- Tells a robot's turret where it stands: carries a magnet over a fixed magnetic switch once in its swing.
- Magnet: 6 across, 3 thick, facing down.
- Datum: the switch's top face, 170 mm from the turret's axis.
- Two screw heads stand 1.7 above that face, 11 to each side of its middle along the swing.
- A fixed cover, nearer the turret's axis, stands 19 above that face and reaches out to 161 from the axis. The part swings past it.
- The turning plate is 3 thick and its underside is 23 above. Its lug is 22 wide along the swing and has two 3.4 mm holes, 11 apart in that direction, centred over the switch.
- The magnet should pass 2 to 4 above the switch.
- Load: its own weight and stops of the turret.
- 1 a year.

The plate hangs 23 mm above the switch and the magnet should pass at about 3, so the part is a block 20 high. It clears the switch's screw heads by 1.3 mm.

PETG suits it, as it is not magnetic and carries almost nothing. The block is 14 x 20 in plan, with the long side along the swing, where the two screws lie 11 apart. Its inner face runs 163 from the turret's axis and so passes the fixed cover with 2 to spare. The screws are 2.9 x 9.5 tapping screws and reach 6.5 into the block. They cut their own threads in 2.3 mm holes, 9 deep, so no inserts are needed.

The magnet is glued into a pocket 6.2 across and 3 deep, flush with the lower face. I print the block upside down: the pocket then opens upward, needs no support and keeps a clean floor, which sets the magnet's height.

CAD program (CadQuery, mm):

```python
"""Home flag. Its origin is the middle of its lower face, 3 above the switch's top face; y runs along the swing."""

import cadquery as cq

PILOT_29 = 2.3
FLAG = (14, 20, 20)
FLAG_SCREWS = 11
MAGNET = (6, 3)


def make_home_flag():
    return (
        cq.Workplane("XY")
        .box(*FLAG, centered=(True, True, False))
        .edges("|Z")
        .fillet(2)
        .faces("<Z")
        .workplane(origin=(0, 0, 0))
        .hole(MAGNET[0] + 0.2, MAGNET[1])
        .faces(">Z")
        .workplane(origin=(0, 0, 0))
        .pushPoints([(0, k * FLAG_SCREWS / 2) for k in (-1, 1)])
        .hole(PILOT_29, 9)
    )


result = make_home_flag()
```
